Design the piece that hangs a robot's hip-pitch drive from the hub above it. The drive's flange and the hub's flat face lie in one plane, so take that plane and the drive's axis as datum.

The flange is 116 mm across, with eight M4 threads on a 106 circle, the first 22.5 degrees from level. Its nose, 86 across, sticks out 10 mm through your part. The hub's flat spans 78 to 112 mm above the axis; at 112 the hub's rim juts out over it, by up to 23 mm. It has M5 threads at 86 and 103, 27 either side of the middle, and two 4 mm dowels at 94.5, also at ±27, standing out 6. A cover's two 2.9 mm screws pass through on the 106 circle, 45 degrees above and below level, at the front. The thigh swings past 11 mm outward of the plane.

Standing on one leg bends the part out of its plane with 56 N m; the drive adds 74 in the plane. 100 a year, one shape for both legs.

Because flange and hub share a plane, a flat plate does the job and can be milled from one side. Its ring is 120 mm across with an 86 mm bore that centres the drive's nose.

The out-of-plane moment sets the thickness. The neck between ring and hub is 72 mm wide. At 7 mm thick its section modulus is 72 × 7² / 6 = 588 mm³, so 56 N m gives 95 MPa. The 74 N m in the plane add about 12. Every step repeats this, so I use 7075, which bears it with room to spare.

With 11 mm to the thigh, the M4 cap heads are let in by 2 mm and end 2 mm short of it. The M5 screws at the hub are countersunk flush. The dowels fit closely and give the position, and they end inside the plate. The plate's top edge lies at 111.5 mm, 0.5 below the hub's rim. At 112 it would touch the rim, and a plate that comes out slightly tall wouldn't go onto the dowels.

The cover's holes are repeated at the rear, which makes the plate symmetrical, so one piece serves either leg. Large radii lead from the neck into the ring.

CAD program (FreeCAD, mm):

```python
"""Hip yoke. The drive's axis is the y axis, x points backward and z up. Outward is -y, and the plane of flange and hub lies at y = -27."""

import math
import FreeCAD as App
import Part
from FreeCAD import Vector

SUNK_HEAD = 2.24  # ISO 10642, times the thread
CLEAR = {2: 2.2, 2.5: 2.9, 3: 3.4, 4: 4.5, 5: 5.5, 6: 6.6}
SLIP = 0.04
DOWEL = (4, 12)
LD_NOSE = 86
LD_PCD = 106
RING_R, RING_T, RING_SINK = 60, 7, 2  # the plates that take a leg drive by its flange
HUB_FLOOR = 112
YOKE_OUT, YOKE_NECK, YOKE_GAP = 27, 36, 0.5  # the gap is between the plate's top edge and the hub's rim
HOOD_SCREWS = (135, 225)
YOKE_SCREWS, YOKE_DOWELS = [(x, z) for x in (-27, 27) for z in (86, 103)], [(-27, 94.5), (27, 94.5)]
OUTWARD = Vector(0, -1, 0)


def ring_of(d, count, start=0, about=(0, 0)):
    """Points on a bolt circle."""
    turns = [math.radians(start + 360 * k / count) for k in range(count)]
    return [(about[0] + d / 2 * math.cos(t), about[1] + d / 2 * math.sin(t)) for t in turns]


def both_hands(half):
    """An outline from its half on one side of the second axis."""
    return [*half, *((-p[0], *p[1:]) for p in reversed(half))]


def closed(corners):
    """The face within corners that are points, or arcs as three points, joined by lines."""
    edges = []
    for a, b in zip(corners, corners[1:] + corners[:1]):
        if len(a) == 3:
            edges.append(Part.Arc(*a).toShape())
        if (a[-1] - b[0]).Length > 1e-6:
            edges.append(Part.LineSegment(a[-1], b[0]).toShape())
    return Part.Face(Part.Wire(edges))


def belt(circles, out):
    """The outline that a belt takes anticlockwise round circles (x, z, radius), at y = -out; a negative radius presses it in."""
    runs = []
    for a, b in zip(circles, circles[1:] + circles[:1]):
        runs.append(math.atan2(b[1] - a[1], b[0] - a[0]) - math.acos((a[2] - b[2]) / math.dist(a[:2], b[:2])))
    corners = []
    for (x, z, r), come, go in zip(circles, runs[-1:] + runs[:-1], runs):
        wrap = (go - come) % math.tau if r > 0 else -((come - go) % math.tau)
        corners.append([Vector(x + r * math.cos(come + wrap * f), -out, z + r * math.sin(come + wrap * f)) for f in ((0, 0.5, 1) if r else (0,))])
    return closed(corners)


def holes(points, d, start, end):
    """Cylinders at points (x, z), from y = -start outward to y = -end."""
    return [Part.makeCylinder(d / 2, end - start, Vector(x, -start, z), OUTWARD) for x, z in points]


def sunk_holes(points, thread, face, end):
    """Holes for ISO 10642 screws whose heads lie flush at face."""
    heads = [Part.makeCone(SUNK_HEAD * thread / 2, thread / 2, (SUNK_HEAD - 1) * thread / 2, Vector(x, -face, z), -OUTWARD) for x, z in points]
    return holes(points, CLEAR[thread], end, face) + heads


LD_CASE_SCREWS = ring_of(LD_PCD, 8, 22.5)


def drive_seat(face):
    """The bore and sunk bolt circle that take a leg drive, whose flange lies on face."""
    return (
        holes([(0, 0)], LD_NOSE, face, face + RING_T)
        + holes(LD_CASE_SCREWS, CLEAR[4], face, face + RING_T)
        + holes(LD_CASE_SCREWS, 8, face + RING_T - RING_SINK, face + RING_T)
    )


def hood_screws(d=LD_PCD):
    return [ring_of(d, 1, angle)[0] for angle in HOOD_SCREWS]


outline = belt([(0, 0, RING_R), (YOKE_NECK + 16, 58, -16), (YOKE_NECK, HUB_FLOOR - YOKE_GAP, 0), (-YOKE_NECK, HUB_FLOOR - YOKE_GAP, 0), (-YOKE_NECK - 16, 58, -16)], YOKE_OUT)
yoke = outline.extrude(OUTWARD * RING_T)

cuts = drive_seat(YOKE_OUT)
cuts += holes(both_hands(hood_screws()), CLEAR[3], YOKE_OUT, YOKE_OUT + RING_T)
cuts += sunk_holes(YOKE_SCREWS, 5, YOKE_OUT + RING_T, YOKE_OUT)
cuts += holes(YOKE_DOWELS, DOWEL[0] + SLIP / 2, YOKE_OUT, YOKE_OUT + RING_T)
for tool in cuts:
    yoke = yoke.cut(tool)

result = yoke.removeSplitter()
Part.show(result)
```
